- Closes the end of a drone's landing skid against soil and water, and is the point that touches the ground first.
- Skid: aluminium tube, 20 mm outside, 17 mm bore, open end. Datum: the tube's axis at its end face.
- The floor is 14 mm below the axis.
- Standing on a hard floor it carries about 25 N; beyond that the skid bends until other fittings touch down. Hard landings hit it first.
- Goes in by hand and must stay in when dragged through stubble.
- Sun, farm chemicals, summer heat.
- 1,600 a year.

It has to seal, grip and cushion, which one piece of moulded EPDM can do; it stands sun and weather too.

The plug goes 14 mm into the tube. Its body is 17.4 mm across, 0.4 mm over the bore, and two sawtooth ribs stand out to 18.2 mm. They fold as the cap is pushed in and bite when it is pulled. The plug is hollow, with walls of nearly 3 mm, so it can give way to a thumb's push.

Outside, a 5 mm thick head covers the tube's end. A foot 10 mm wide reaches from it down to the floor, 4 mm below the tube. At 25 N on 10 × 5 mm it is pressed with 0.5 MPa, which rubber bears easily.

The hollow opens towards the tube, so no dirt can collect in it. Its 1 degree taper frees the core.

The model, in CadQuery:

```python
"""Skid cap. A hollow ribbed plug for the skid's end, with a foot underneath.

The origin is on the tube's axis at its end face; the tube runs to -Z, and the floor lies to -Y.
"""

from math import radians, tan
import cadquery as cq

LEG_D = 20
LEG_WALL = 1.5
SKID_Z = 14
PLUG_HEAD, PLUG_DEPTH = 5, 14  # the skid's rubber ends


def cap_core():
    return cq.Solid.makeCone(
        5.8, 5.8 + PLUG_DEPTH * tan(radians(1)), PLUG_DEPTH, cq.Vector(0, 0, 0), cq.Vector(0, 0, -1)
    )


r = LEG_D / 2 - LEG_WALL + 0.2
ribs = [p for z in (-3, -8) for p in ((r, z), (r + 0.4, z - 1), (r, z - 3))]

head = cq.Workplane("XY").circle(LEG_D / 2).extrude(PLUG_HEAD)
foot = cq.Workplane("XY").center(0, -SKID_Z / 2).rect(LEG_D / 2, SKID_Z).extrude(PLUG_HEAD)
plug = (
    cq.Workplane("XZ")
    .polyline([(0, 0), (r, 0), *ribs, (r, 2 - PLUG_DEPTH), (r - 1, -PLUG_DEPTH), (0, -PLUG_DEPTH)])
    .close()
    .revolve(360, (0, 0, 0), (0, 1, 0))
)
cap = head.union(foot).union(plug).cut(cq.Workplane(obj=cap_core()))

result = cap
```
